Under the ram of a punch press, a turning tool disc must be backed up at every hit, up to 280 times a minute. 60 backing pieces are needed a year.

Datum: the deck's top face, on the ram's axis.

- The disc's underside is 235 mm up. It must turn clear by 0.15 mm and settle on the piece under load.
- A shim, nominally 2.6 mm and ground at assembly, lies beneath.
- The load is 226 kN downward.
- Openings in the disc's underside measure up to 106 mm across. Slugs up to 88.9 mm fall through into a 110 mm hole in the deck.
- The deck has two M16 threads, 100 mm to the left and right; the screws are 45 mm long.
- Behind, 160 mm from the axis, a pulley turns. Its hub is 80 mm in diameter from 5 mm up; its rims are 138 mm between 35 and 70 mm up.

The piece is a short column with a bore, so it is turned from C45 hollow bar. The top face is induction-hardened to resist the sliding disc, and ground last, parallel to the foot; the shim then sets the 0.15 mm gap.

The bore is 104 mm, which passes the largest slug. The column is 156 mm outside, and its rim is bevelled to 152 mm. Outside a 106 mm opening the contact area is π/4·(152² − 106²) = 9,320 mm², so 226 kN gives 24 N/mm². The column clears the pulley's rims by 13 mm.

A 240 mm flange, 19.4 mm thick, spreads the load on the deck and takes two M16 screws. A 6 mm radius joins it to the column.

A full round flange would reach 120 mm, exactly to the pulley's hub. So it is milled flat 115 mm from the axis, and the hub turns 160 − 40 − 115 = 5 mm clear. The front has the same flat, because the two screws also let the piece go in turned half round.

The model, in build123d:

```python
"""Anvil."""

from build123d import *

HERE = Location()
CUT = Mode.SUBTRACT


def each(outer, inner):
    return [a * b for a in outer for b in inner]


def span(size, middle=0):
    return (middle - size / 2, middle + size / 2)


def middle(ends):
    return sum(ends) / 2


def ring_of(count, diameter, z=0, start=0):
    return [Rot(0, 0, start + 360 * k / count) * Pos(diameter / 2, 0, z) for k in range(count)]


class Screws:
    """A pattern of like screws: each seat lies under a head, with the shank toward its -z."""

    def __init__(self, standard, d, length, seats):
        self.standard, self.d, self.length, self.seats = standard, d, length, seats

    def on(self, places):
        return Screws(self.standard, self.d, self.length, each(places, self.seats))

    def within(self, place):
        return self.on([place.inverse()])


CAP = "ISO4762"
SUNK = "ISO10642"
CLEARANCE = {4: 4.5, 5: 5.5, 6: 6.6, 8: 9, 10: 11, 12: 13.5, 16: 17.5, 24: 26}
COUNTERBORE = {5: 10, 6: 11, 8: 14, 10: 17.5, 12: 20, 16: 26}
WORK_Z = 950  # top of the dies
DECK_Z = (505, 555)
LOWER_DISC_Z = (-160, -70)
ANVIL_FLANGE = 22
ANVIL_FLATS = 230  # across the flange, front to back: the pulley's hub turns 5 clear
ANVIL_SHIM = 2.6
ANVIL_GAP = 0.15  # the lower turret turns clear of it, and settles on it under a hit
ANVIL_SCREWS = Screws(CAP, 16, 45, ring_of(2, 200, ANVIL_FLANGE))


def barrel(d, z, at=(HERE,), mode=Mode.ADD):
    """A cylinder between two heights on the z of each place."""
    with Locations(*each(at, [Pos(0, 0, middle(z))])):
        Cylinder(d / 2, abs(z[1] - z[0]), mode=mode)


def bore(d, z, at=(HERE,)):
    barrel(d, z, at, CUT)


def outline(points):
    """A sketch through corners (u, v) or (u, v, radius)."""
    with BuildSketch(mode=Mode.PRIVATE) as sketch:
        with BuildLine():
            Polyline(*[p[:2] for p in points], close=True)
        make_face()
        for u, v, radius in (p for p in points if len(p) > 2 and p[2]):
            fillet(sketch.vertices().sort_by_distance((u, v, 0))[0], radius)
    return sketch.sketch


def turned(points, mode=Mode.ADD):
    """A profile of (diameter, z) revolved about z."""
    revolve(Plane.XZ * outline([(p[0] / 2, *p[1:]) for p in points]), Axis.Z, mode=mode)


def shaft(start, *steps, lead=1, hole=0):
    """Steps of (diameter, up to z) from start upward, with a lead-in at both ends."""
    points, z = [], start
    for d, to in steps:
        points += [(d, z), (d, to)]
        z = to
    first, last = steps[0][0], steps[-1][0]
    turned([(hole, start), (first - 2 * lead, start), (first, start + lead), *points[1:-1], (last, z - lead), (last - 2 * lead, z), (hole, z)])


def clear(screws, counterbore=0):
    """Clearance holes; counterbore is the depth from the face down to the seat."""
    bore(CLEARANCE[screws.d], (-screws.length, 0), screws.seats)
    if counterbore:
        bore(COUNTERBORE[screws.d], (0, counterbore), screws.seats)
    if screws.standard == SUNK:
        rim = 1.12 * screws.d
        with Locations(*screws.seats):
            Cone(0, rim, rim, align=(Align.CENTER, Align.CENTER, Align.MAX), mode=CUT)


height = WORK_Z + LOWER_DISC_Z[0] - ANVIL_GAP - DECK_Z[1]
with BuildPart() as part:
    shaft(ANVIL_SHIM, (240, ANVIL_FLANGE), (156, height), lead=2, hole=104)
    fillet(part.edges().filter_by(GeomType.CIRCLE).filter_by_position(Axis.Z, *span(1, ANVIL_FLANGE)).sort_by(SortBy.RADIUS)[0], 6)
    Box(250, ANVIL_FLATS, 3 * height, mode=Mode.INTERSECT)  # two flats, so that it fits either way round
    clear(ANVIL_SCREWS)

result = part.part
```
